- Rear half of a toy robot's hollow head. It closes the head and holds a small circuit board in place.
- Datum: the head's centre, on the upright joint with the front half. Forward and up are positive.
- Joint outline: an ellipse 36.8 mm wide and 31.4 mm high, with half of each ear and horn. The front half's lips reach 1 mm back over the joint, 1.15 mm inside the outline.
- Circuit board: 1 mm thick, rear face 10 mm forward, 2.4 mm hole on the axis. Behind the hole's far side the front half has a boss with a 1.6 mm pilot, 5 mm deep.
- Body: its opening is 5.0 mm wide and reaches 6.0 mm back, from z −20.3 to −18.7. Above, it widens to 6.8 by 6.9 mm. The head must not turn, or come out at 70 N upward.
- Two 0.6 mm wires pass down into the body.
- The robot tips backward easily, so weight here counts.
- Yearly need: 200,000.

Weight behind the joint is unwelcome, so the ABS wall is 1.0 mm, which also clears the front half's lips by 0.15 mm.

One screw does two jobs. A 6.4 mm tube runs from the rear skin to 10 mm past the joint and presses the circuit board against the front half's boss. The screw's head sits deep inside on a 1 mm floor. A 6 mm screw then reaches 4 mm into the boss.

Half of the neck is moulded on. It is oblong, so it cannot turn in the body's opening. Its waist is 4.8 mm wide, and below it a flange 7.6 mm wide and 1.8 mm thick catches 1.3 mm under the opening's edge. This half's waist has about 15 mm² of section, so even the whole 70 N would give under 5 MPa. A 2.6 mm wide channel takes the wires, and the head's floor is thickened to 2.6 mm where the neck joins.

CAD program (CadQuery, mm):

```python
"""Head back."""

import cadquery as cq

WALL, BACK_WALL = 1.3, 1  # the lighter back keeps the weight ahead of the axle
DRAFT = 0.6
PLAY = 0.15
CLEAR_D = 2.4
SINK_D = 4.2
TUBE_D = 6.4
HEAD_Z, HEAD = 76.3, (18.4, 19.3, 15.7)
HORN_AT, HORN_LEAN, HORN_D, HORN_H, HORN_BLEND = (9.4, 11.3), 32, 6.6, 3, 2
EAR_X, EAR_D, EAR_EDGE, EAR_STUD_D, EAR_STUD_H = 18.6, 10.8, 0.6, 5, 0.3
NECK_W, NECK_L, NECK_SEAT_Z, NECK_FLANGE_Z = 6.6, 6.8, 57.6, 56
NECK_STEP, NECK_FLANGE_T, NECK_BORE, NECK_ROOT_T = 0.9, 1.8, 2.6, 2.6
EYE_BOARD_Y = 11
HEAD_SCREW_SEAT = 9
BOARD_T = 1
SEAM = "XZ"


def off_seam(shape):
    """The edges of a half shell that don't lie in its seam."""
    return shape.edges().filter(lambda edge: edge.Center().y < -0.1)


def tongue(width, length, low, high):
    """A drafted, round-nosed block that stands back from the seam: a step of the neck, or the wires' channel in it."""
    return (
        cq.Workplane(SEAM, origin=(0, 0, (low + high) / 2))
        .rect(width, high - low)
        .extrude(length, taper=DRAFT)
        .faces("<Y")
        .edges("|Z")
        .fillet(width / 2 - 0.2)
        .translate((0, 0, -HEAD_Z))
    )


def skull(depth=0.0):
    """Half of the head's ellipsoid, at a depth under its skin."""
    x, y, z = (radius - depth for radius in HEAD)
    half = (
        cq.Workplane(obj=cq.Solid.makeSphere(1, angleDegrees1=0, angleDegrees2=90))
        .rotate((0, 0, 0), (0, 0, 1), 90)
        .rotate((0, 0, 0), (1, 0, 0), 90)
    )
    stretch = cq.Matrix([[x, 0, 0, 0], [0, y, 0, 0], [0, 0, z, 0]])
    return cq.Workplane(obj=half.val().transformGeometry(stretch))


def head_outside():
    """The outside of a head half, with its share of the horns, ears and neck."""
    horn = (
        cq.Workplane(obj=cq.Solid.makeCone(HORN_D / 2, 0.6, HORN_H))
        .rotate((0, 0, 0), (0, 0, 1), 90)
        .faces(">Z")
        .edges()
        .fillet(0.6)
        .rotate((0, 0, 0), (0, 1, 0), HORN_LEAN)
        .translate((HORN_AT[0], 0, HORN_AT[1]))
        .intersect(cq.Workplane(SEAM).rect(60, 60).extrude(30))
    )
    ear = (  # its faces are slightly conical, for draft
        cq.Workplane(SEAM)
        .polyline([
            (EAR_X - 2, 0),
            (EAR_X + EAR_STUD_H + 0.1, 0),
            (EAR_X + EAR_STUD_H, EAR_STUD_D / 2 - EAR_STUD_H),
            (EAR_X + 0.1, EAR_STUD_D / 2),
            (EAR_X, EAR_D / 2 - 0.1),
            (EAR_X - 2, EAR_D / 2),
        ])
        .close()
        .revolve(180, (0, 0, 0), (1, 0, 0))
        .edges(cq.selectors.RadiusNthSelector(-2))
        .fillet(EAR_EDGE)
    )
    knobs = ear.union(horn).mirror("YZ", union=True)
    return (
        off_seam(skull().union(knobs))
        .filter(
            lambda edge: edge.geomType() == "BSPLINE"
            and edge.Center().z > HORN_AT[1]
            and abs(edge.Center().x) > HORN_D
        )
        .fillet(HORN_BLEND)
        .union(tongue(NECK_W, NECK_L, NECK_SEAT_Z, HEAD_Z - HEAD[2] + 3))
        .union(tongue(NECK_W - 2 * NECK_STEP, NECK_L - NECK_STEP, NECK_FLANGE_Z - 0.5, NECK_SEAT_Z + 1))
        .union(tongue(NECK_W + 1, NECK_L + 0.5, NECK_FLANGE_Z - PLAY - NECK_FLANGE_T, NECK_FLANGE_Z - PLAY))
    )


def head_room(wall):
    """The room in a head half, over a thick floor at the neck's root, and the wires' way down the neck."""
    above_floor = (
        cq.Workplane("XY", origin=(0, 0, NECK_ROOT_T - HEAD[2]))
        .transformed(rotate=(-DRAFT, 0, 0))
        .rect(60, 60)
        .extrude(40)
    )
    return (
        skull(wall)
        .intersect(above_floor)
        .union(tongue(NECK_BORE, NECK_L - NECK_STEP - WALL, NECK_FLANGE_Z - 3, HEAD_Z - HEAD[2] + 4))
    )


def head_back_outside():
    """The screw's tube reaches past the seam and clamps the eye board."""
    tube = cq.Workplane("ZX").circle(TUBE_D / 2).extrude(EYE_BOARD_Y - BOARD_T, taper=DRAFT)
    sink = (
        cq.Workplane(SEAM, origin=(0, HEAD_SCREW_SEAT, 0))
        .circle(SINK_D / 2)
        .extrude(30, taper=-DRAFT)
    )
    return head_outside().union(tube).cut(sink)


def head_back_room():
    tube = cq.Workplane(SEAM).circle(TUBE_D / 2).extrude(20, taper=-DRAFT)
    screw_hole = cq.Workplane(SEAM, origin=(0, EYE_BOARD_Y, 0)).circle(CLEAR_D / 2).extrude(5)
    return head_room(BACK_WALL).cut(tube).union(screw_hole)


result = head_back_outside().cut(head_back_room())
```
